A farm substation stands on two concrete posts. Two beams run front to back over the post heads and carry the equipment frame; this is the left one. Datum: its outer face (x = 0, inward positive), front end (y = 0) and underside (z = 0), in mm.
- The post's cap supports it from below at y 358 to 602.
- A frame rail lies on top at z 100, x 20 to 70, from the front end to y 840. Two M12 bolts hold it at x 40, y 230 and 760.
- A 12 mm cross plate closes the front end. A 5 mm gusset, 90 long, lies on the outer face behind it.
- An earth boss of Ø25 sits on the outer face at y 190, z 50.
- A 50 × 50 angle from the right beam arrives low down, at y 810 to 860.
- Loads, both downward: 1,607 N from the deck at y −725, and 7.2 kN at the front rail bolt from weight, wind and cable pull.
- Outdoors, −45 to +40 °C; 300 a year.

The beam overhangs its post toward the deck, so bending at the cap's front edge decides the section. A channel 100 × 60 × 5 has a section modulus of about 33,200 mm³. The stress there is (1,607 × 1,083 + 7,200 × 128) / 33,200 = 80 MPa, which S235 bears easily. No mill hot-rolls this section (a UPN 100 is 50 wide, with 8.5 flanges), so it is folded from 5 mm plate on a press brake's standard tools, and needs no tooling of its own at 300 a year. Folding rounds the corners, which are drawn square: with a radius of 5 inside, the modulus falls to about 31,600 mm³ and the stress rises to 84 MPa, which S235 still bears easily. The end of the cross angle needs a 5 mm chamfer along its lower edge to clear that radius.

The 100 height fills the space between cap and rail. The channel opens inward: its flat back takes the gusset and the earth boss, and the cross angle rests on the lower flange.

The rail bolts pass 13.5 holes in the top flange only, 40 from the back. The 60 flange leaves 13 mm of metal beyond each hole; a 50 flange would leave 3.

The tail is mitred at 45°, from 950 long at the bottom to 850 at the top. The rail ends at 840, so it is still carried to its end. The beam is welded to cap, cross plate and angle, then painted with the platform.

CAD program (build123d, mm):

```python
"""Left beam, drawn on end: z runs along it from the front end (the brief's y), y inward from the outer face (the brief's x),
and x upward from mid-height (the brief's z less 50)."""

from build123d import *

UP, DOWN, RIGHT, LEFT, BACK, FRONT = (Vector(v) for v in ((0, 0, 1), (0, 0, -1), (1, 0, 0), (-1, 0, 0), (0, 1, 0), (0, -1, 0)))
CUT = Mode.SUBTRACT
CLEAR = {4: 4.5, 5: 5.5, 6: 6.6, 8: 9, 10: 11, 12: 13.5, 16: 18}
WEB = 5
BEAM_H = 100
BEAM_FLANGE = 60
BEAM_X = 430
BEAM_Y = 170
BEAM_L = 950
RAIL_BOLT_X, RAIL_BOLT_Y = 390, (400, 930)


def both(half):
    return -half, half


def boss(d, span, spots=((0, 0),), axis="Z", mode=Mode.ADD):
    """Cylinders along an axis; spots are the two other coordinates, in the order x, y, z."""
    middle = sum(span) / 2
    centres = [{"X": (middle, u, v), "Y": (u, middle, v), "Z": (u, v, middle)}[axis] for u, v in spots]
    with Locations(*centres):
        Cylinder(d / 2, abs(span[1] - span[0]), rotation={"X": (0, 90, 0), "Y": (90, 0, 0), "Z": (0, 0, 0)}[axis], mode=mode)


def drill(d, spots=((0, 0),), axis="Z", span=both(10000)):
    boss(d, span, spots, axis, CUT)


def pad(sketch, span, axis="Z", mode=Mode.ADD):
    """Extrudes a sketch along an axis; its coordinates are the two others, in the order x, y, z."""
    plane, way = {"X": (Plane.YZ, RIGHT), "Y": (Plane.XZ, BACK), "Z": (Plane.XY, UP)}[axis]
    extrude(Pos(way * min(span)) * plane.location * sketch, abs(span[1] - span[0]), dir=way, mode=mode)


def outline(points, corner=0):
    with BuildSketch() as sketch:
        with BuildLine():
            Polyline(*points, close=True)
        make_face()
        if corner:
            fillet(sketch.vertices(), corner)
    return sketch.sketch


def channel(w, h, t, length):
    """Along z, its back on y = 0 and its flanges toward +y."""
    pad(outline([(-w / 2, 0), (w / 2, 0), (w / 2, h), (w / 2 - t, h), (w / 2 - t, t), (t - w / 2, t), (t - w / 2, h), (-w / 2, h)]), (0, length))


with BuildPart() as part:
    channel(BEAM_H, BEAM_FLANGE, WEB, BEAM_L)
    pad(outline([(-BEAM_H / 2, BEAM_L), (BEAM_H / 2, BEAM_L), (BEAM_H / 2, BEAM_L - BEAM_H)]), (0, BEAM_FLANGE), "Y", CUT)
    drill(CLEAR[12], [(BEAM_X - RAIL_BOLT_X, y - BEAM_Y) for y in RAIL_BOLT_Y], "X", (0, BEAM_H))

result = part.part
```
